The lift propellers of a drone are carbon mouldings, held on the motor by two small screws. This piece lies on top of the hub and spreads the screws' grip.

Requirements, measured from the rotor's axis and the hub's top face:
- Hub: 30 mm across.
- A 4 mm pilot on the motor centres the propeller and stands 2 mm above the hub.
- Two M3 cap screws, heads 5.5 mm, stand 12 mm apart on either side of the axis.
- The propeller pulls upward, against this piece, with up to 59 N, and takes 1.5 N m of torque.
- It turns at up to 8,000 rpm, so it must be balanced.
- Removed when the propeller is changed; outdoors.
- Four per aircraft, 480 a year.

Screw heads alone would bite into the carbon hub. A flat disc under them spreads the load, and a flat disc can be laser-cut from aluminium sheet, then tumbled and anodised.

It is 22 mm across. That covers both heads with about 2 mm to spare outside them and stays within the hub. The sheet is 2.28 mm thick, so the pilot, which stands 2 mm proud, ends below its top face.

The centre hole is 4.2 mm, to pass the pilot; the screws get 3.4 mm holes. The torque puts 1.5 / 0.012 = 125 N across each screw, and the 59 N of lift is small for a plate this thick.

The disc and its holes are symmetric about the axis, so it needs no balancing and fits either way up.

CAD program (OpenSCAD, mm):

```openscad
// Clamp plate. Drawn about the middle of its thickness: the hub's top face is at z = -1.14.

$fn = 96;

HORN_T = 2.28;
CLEAR_3 = 3.4;  // clearance hole for an M3 thread
PROP_HUB = [26, 7];
PROP_SCREWS = 12;

linear_extrude(height = HORN_T, center = true)
    difference() {
        circle(r = PROP_HUB[0] / 2 - 2);
        circle(r = 2.1);
        for (x = [-PROP_SCREWS / 2, PROP_SCREWS / 2])
            translate([x, 0])
                circle(d = CLEAR_3);
    }
```
